Two long extension springs press a scrubber's squeegee onto the floor and centre it. Each needs a fixed anchor on the frame for its upper hook.

Datum: the lower rear edge of a steel cross tube, 60 mm high and 40 mm deep.
- Hook point: 40 mm behind the tube's rear face and 60 mm below its underside.
- Tube's rear face: plain at the left anchor. At the right one a 24 mm cable hole, unused there, goes through the tube in line with the hook point, its centre 30 mm above the underside.
- Spring: 24 mm outside diameter, 2.5 mm wire, hook loop 19 mm inside.
- Pull: up to about 120 N, forward and 29° downward. As the squeegee swings, the pull also leans up to 8° sideways.
- Room: a water tank's wall stands 120 mm behind the tube, and its floor lies level with the tube's top.
- Wet, with dirty water thrown up from the floor.
- The hook must go on by hand and must not jump off.
- 1,000 a year.

An anchor 60 mm below the tube calls for a short arm, and the pull lies almost in one plane. A flat plate set on edge in that plane carries it best: 3 mm S235, laser cut, and welded to the tube's rear face along a 48 mm edge. On the right-hand tab the cable hole takes 24 mm out of that edge, so the weld runs 16 mm below the hole and 8 mm above it.

The arm hangs down 24 mm wide. At the weld the pull gives about 11.4 N m on a section of 3 × 48² / 6 = 1,152 mm³, so 10 MPa. The slight sideways pull adds about as much in the arm, so 3 mm is enough. On the right the two short welds leave a section of 782 mm³, and the pull gives 10.9 N m about their common centre, so 14 MPa. The sideways pull adds up to 19 MPa there, which is still far below the 235 MPa at which S235 yields.

The hook sits in an 8 mm hole, which gives the 2.5 mm wire room to turn as the spring swings. The hole's centre is only 8 mm from the front edge, so the 19 mm loop closes round it easily. A closed hole keeps the hook on when the spring goes slack. The outer corners are rounded by 6 to 10 mm.

The model, in CadQuery:

```python
"""Spring tab, drawn flat: x points forward, y up, and z through the plate. The tube's lower rear edge is at x = -200, y = 260."""

import cadquery as cq

FRAME_TOP = 320
RAIL = (40, 60)
FRAME_UNDER = FRAME_TOP - RAIL[1]
CROSS_Y = (-180, 38, 790)
SPRING_TOP = (-240, 200)
THICKNESS = 3

y, z = SPRING_TOP
front = CROSS_Y[0] - RAIL[0] / 2

# Corners (x, y, radius)
corners = [
    (front, FRAME_TOP - 10, 0),
    (y - 16, FRAME_TOP - 10, 10),
    (y - 16, z - 12, 8),
    (y + 8, z - 12, 6),
    (y + 8, z + 25, 10),
    (front, FRAME_UNDER + 2, 0),
]

tab = (
    cq.Workplane("XY")
    .polyline([(cx, cy) for cx, cy, _ in corners])
    .close()
    .pushPoints([SPRING_TOP])
    .circle(8 / 2)
    .extrude(THICKNESS)
)

for cx, cy, radius in corners:
    if radius:
        tab = tab.edges(cq.selectors.NearestToPointSelector((cx, cy, THICKNESS / 2))).fillet(radius)

result = tab
```
